A robot's door leaf is carried sideways round the corner of the body by cranks on an upright shaft. This is the lower crank. All distances are from the shaft's axis, with the door shut.

- Shaft end: 12 mm round with two flats 8 apart, 3.7 long, and an M4 thread in its end.
- Leaf pivot: a shoulder screw with an M4 thread 3.8 long, 96 inboard and 51 ahead.
- The shaft turns 80 degrees, which takes the pivot to 34 outboard and 103 ahead.
- The fixed skin has its edge 10 inboard and about 60 to 72 ahead; everything outboard of that edge is closed.
- Height available along the arm: 8 mm.
- A guest may pull with 100 N along the line between the two axes.
- The seam between the leaves is only 2 mm, so play matters.
- Left and right doors, 8,000 a year in all.

A straight arm would cut through the fixed skin when the door is open. The arm therefore bows 48 mm off the straight line and reaches the pivot through the doorway.

The bow turns a pull into bending: 100 N x 48 mm / (4 x 14² / 6) = 37 MPa. S355 plate, 4 thick and 14 wide, takes that easily, and 4 mm is also enough for the screw's thread.

Play at the shaft grows on the way out: 0.1 mm at 6 mm radius becomes 1.8 mm at 109, almost the whole seam. So the hole is 0.05 under the shaft's flats and is pressed on. A laser can't hold that; it cuts a smaller pilot, and a broach finishes the hole. The flats are shorter than the plate is thick, so a washer and screw pull the crank home.

The hub is 22 across to leave metal round the hole. The blank is flat and the same from both faces, so turned over it serves the other side. It is zinc plated.

The part in build123d (millimetres):

```python
"""Door crank."""

import math
from build123d import *

SHAFT = (167, -112)
CRANK_PIN = (71, -163)
LINK_T = 4
LINK_W = 14
CRANK_BOW = 48
CRANK_HUB = 22
SHAFT_D = 12
TANG = 8
TANG_TIGHT = 0.05
LOCK_R = 48
LOCK_ANGLE = 96
LOCK_TOE = 22
CUT = Mode.SUBTRACT


def sin(a):
    return math.sin(math.radians(a))


def cos(a):
    return math.cos(math.radians(a))


def tan(a):
    return math.tan(math.radians(a))


def polar(r, angle, centre=(0, 0)):
    return centre[0] + r * cos(angle), centre[1] + r * sin(angle)


def spot(axis, point, level):
    """The point at that level of the axis; its other two coordinates stand in the order x, y, z."""
    k = "xyz".index(axis)
    return Vector(*point[:k], level, *point[k:])


def rods(d, a, b, points=((0, 0),), axis="z", mode=Mode.ADD, draft=0):
    """Round bosses from level a to b, d across at a and wider toward b by the draft."""
    foot = (Align.CENTER, Align.CENTER, Align.MIN)
    with Locations(*[Plane(spot(axis, p, a), z_dir=spot(axis, (0, 0), b - a)) for p in points]):
        if draft:
            Cone(d / 2, d / 2 + abs(b - a) * tan(draft), abs(b - a), align=foot, mode=mode)
        else:
            Cylinder(d / 2, abs(b - a), align=foot, mode=mode)


def holes(d, a, b, points=((0, 0),), axis="z", draft=0):
    rods(d, a, b, points, axis, CUT, draft)


REACH = (CRANK_PIN[0] - SHAFT[0], CRANK_PIN[1] - SHAFT[1])


def bowed(bow, width):
    """A link's outline, bowed so that it reaches round the door jamb."""
    with BuildSketch() as shape:
        with BuildLine(mode=Mode.PRIVATE):
            middle = SagittaArc((0, 0), REACH, -bow)
        SlotArc(middle, width)
    return shape.sketch


LEVER = Rot(0, 0, LOCK_ANGLE - 90)  # the locking lever lies along its y


def crank_blank(lever=False):
    with BuildPart() as crank:
        with BuildSketch():
            add(bowed(CRANK_BOW, LINK_W))
            Circle(CRANK_HUB / 2)
            if lever:
                with BuildSketch(mode=Mode.PRIVATE) as outline:
                    Polygon((-7, 0), (7, 0), (7, LOCK_R - 20), (LOCK_TOE, LOCK_R - 12), (LOCK_TOE, LOCK_R + 2), (7, LOCK_R + 8), (-7, LOCK_R + 8), align=None)
                    fillet(outline.vertices().filter_by(lambda v: v.Y > 1), 3)
                add(LEVER * outline.sketch)
            RectangleRounded(SHAFT_D - 0.6, TANG - 0.5, 1, mode=CUT)  # pilot for the broach
        extrude(amount=LINK_T / 2, both=True)
        holes(4, -LINK_T, LINK_T, [REACH])
        if lever:
            holes(6.4, -LINK_T, LINK_T, [polar(LOCK_R, LOCK_ANGLE)])
    return crank.part


def broach():
    with BuildSketch() as section:
        RectangleRounded(SHAFT_D - TANG_TIGHT, TANG - TANG_TIGHT, 1)
    extrude(section.sketch, LINK_T, both=True, mode=CUT)


with BuildPart() as crank:
    add(crank_blank())
    broach()

result = crank.part
```
